A white cover is wanted for the cable side of a robot's upper arm. It keeps dust out and hands off a moving harness.

The rim sits on a flat gasket on a casting. Its outline follows a radius of 51 mm about (31, 117) and about (0, 270), joined by a straight on one side and by a hollow of radius 201.5 about (-222, 138) on the other. M4 threads lie at (-7, 314), (-30, 220), (-13.5, 136), (40, 73), (69, 150) and (53, 229). The harness, 12.6 mm thick in a braid, rises up to 9.5 mm above the casting's face and rubs along the inside as the elbow moves.

Users also fix a light cable clip on the outside, with two small screws at (-27, 283) and (17, 296). Nothing limits the height outside, but the arm should have no sharp edges. Indoor use, wiped with mild cleaner. 1,500 a year.

At this volume a mould pays for a domed shape with bosses, and PC-ABS is tough enough for knocks and takes white colour right through. I make the wall 3.2 mm because the braid slides on it for the life of the arm.

The dome is 14.5 mm high at its crown, which leaves 11.3 mm inside, above the harness's 9.5. Its sides lean inward all the way up and the crown is a gentle 260 mm curve, so it leaves the mould without slides.

The six screw heads sink into pockets 8.4 mm across. Bosses reach down to the rim plane, with 3 mm of plastic under each head, so tightening presses on the gasket and doesn't bend the dome. Left bare, the pockets would break out of the sloping side in edges of about 35 to 40°, and the tops of the clip's studs would be square. The arm should have no sharp edges, so I round all of these by 0.5 mm.

For the clip there are two studs 7 mm across, with blind 2.5 mm holes. They end about level with the dome's outer face, so the wall stays whole and no dirt gets in. The studs stand about 6 mm above the dome, which gives the 3 mm screws that suit these holes 6 mm of thread, or two diameters. Studs 3.5 mm lower would leave 2.5 mm, less than one diameter, and such a thread in plastic strips easily. The holes have only 0.4° of draft: the 1.2° used elsewhere would open them to 2.75 mm at the mouth and halve the thread's grip there.

The part in CadQuery (millimetres):

```python
"""Arm cover left."""

import math
import cadquery as cq

UPPER_ARM = 270
DRAFT = math.tan(math.radians(1.2))
COVER_WALL = 2
COVER_SEAT = 3
GUIDE_WALL = 3.2  # of the covers that the moving harness slides on
EDGE_R = 0.5  # of the pockets' and studs' outer edges
CLEAR = {3: 3.4, 4: 4.5, 5: 5.5, 6: 6.6}
HEAD = {3: 5.5, 4: 7, 5: 8.5, 6: 10}  # ISO 4762
POD = [(31, 117, 51), (0, UPPER_ARM, 51), (-222, 138, -201.5)]
ARM_COVER_SCREWS = [(-7, 314), (-30, 220), (-13.5, 136), (40, 73), (69, 150), (53, 229)]
ARM_BEVEL = [(0, 0), (4, 0.7), (8, 3.6), (11.5, 8.5), (15.5, 17)]
ARM_CROWN, ARM_CROWN_R = 14.5, 260
ARM_COVER_STUDS = [(-27, 283), (17, 296)]


def tangent(first, second, inset=0):
    """The ends of the straight from one circle (u, v, r) to the next."""
    (a, ra), (b, rb) = [(cq.Vector(u, v), r - inset) for u, v, r in (first, second)]
    heading = math.atan2((b - a).y, (b - a).x) + math.asin((ra - rb) / (b - a).Length)
    out = cq.Vector(math.sin(heading), -math.cos(heading))
    return a + out * ra, b + out * rb


def outline(height, circles, inset=0):
    """A closed run of arcs and tangents, anticlockwise round circles (u, v, r)."""
    runs = [tangent(a, b, inset) for a, b in zip(circles, circles[1:] + circles[:1])]
    start = runs[0][0]
    path = cq.Workplane("XY", origin=(0, 0, height)).moveTo(start.x, start.y)
    for (_, q), (following, _) in zip(runs, runs[1:] + runs[:1]):
        path = path.lineTo(q.x, q.y).tangentArcPoint((following.x, following.y), relative=False)
    return path.close().val()


def rods(h0, h1, d, points, draft):
    """Round bosses from h0 to h1, d across at h1 and wider toward h0 by the draft."""
    wide = d / 2 + draft * abs(h1 - h0)
    (low, r_low), (high, r_high) = sorted([(h0, wide), (h1, d / 2)])
    one = cq.Solid.makeCone(r_low, r_high, high - low)
    return (
        cq.Workplane("XY", origin=(0, 0, low))
        .pushPoints(points)
        .eachpoint(lambda place: one.moved(place), True)
    )


def domed(circles, bevel, wall):
    """A cover's outside, or with wall the room in it."""
    rows = []
    for k, (h, inset) in enumerate(bevel):
        (h0, i0), (h1, i1) = bevel[max(k - 1, 0)], bevel[min(k + 1, len(bevel) - 1)]
        lean = math.atan2(i1 - i0, h1 - h0) * (k > 0)
        last = k == len(bevel) - 1
        rows.append(
            outline(
                h - wall * (1 if last else math.sin(lean)),
                circles,
                inset + wall * (0.35 if last else math.cos(lean)),
            )
        )
    return cq.Workplane(obj=cq.Solid.makeLoft(rows))


def cover_room(room, screws, m):
    """The room in a cover, less the screw bosses."""
    hollow = room.cut(rods(45, -1, HEAD[m] + 1.4 + 2 * COVER_WALL, screws, DRAFT))
    return hollow.solids().sort(lambda s: s.Volume())[-1]


def cover_outside(skin, screws, m):
    """A cover as a full body, with the pockets and holes of its screws."""
    full = skin.cut(rods(45, COVER_SEAT, HEAD[m] + 1.4, screws, DRAFT))
    reach = HEAD[m] / 2 + 1.4
    rims = []  # where the pockets break out of the dome
    for x, y in screws:
        around = cq.selectors.BoxSelector(
            (x - reach, y - reach, COVER_SEAT + 0.5), (x + reach, y + reach, 45), boundingbox=True
        )
        rims += full.edges(around).vals()
    full = full.newObject(rims).fillet(EDGE_R)
    return full.cut(rods(COVER_SEAT + 1, -1, CLEAR[m], screws, DRAFT))


def arm_skin(wall):
    (x0, y0, _), (x1, y1, _) = POD[:2]
    along = cq.Vector(x1 - x0, y1 - y0).normalized()
    crown = cq.Plane(cq.Vector(x0, y0, ARM_CROWN - ARM_CROWN_R) - along * 80, (0, 0, -1), along)
    return domed(POD, ARM_BEVEL, wall).intersect(cq.Workplane(crown).circle(ARM_CROWN_R - wall).extrude(320))


# two bosses for a user's cable clip
studded = (
    arm_skin(0)
    .union(rods(ARM_CROWN - 4, ARM_CROWN + 5, 7, ARM_COVER_STUDS, 4 * DRAFT))
    .edges(">Z")
    .fillet(EDGE_R)
    .cut(rods(ARM_CROWN + 5.5, ARM_CROWN - 1, 2.5, ARM_COVER_STUDS, DRAFT / 3))  # 6 mm of thread; little draft, so that it grips to the mouth
)

result = cover_outside(studded, ARM_COVER_SCREWS, 4).cut(cover_room(arm_skin(GUIDE_WALL), ARM_COVER_SCREWS, 4))
```
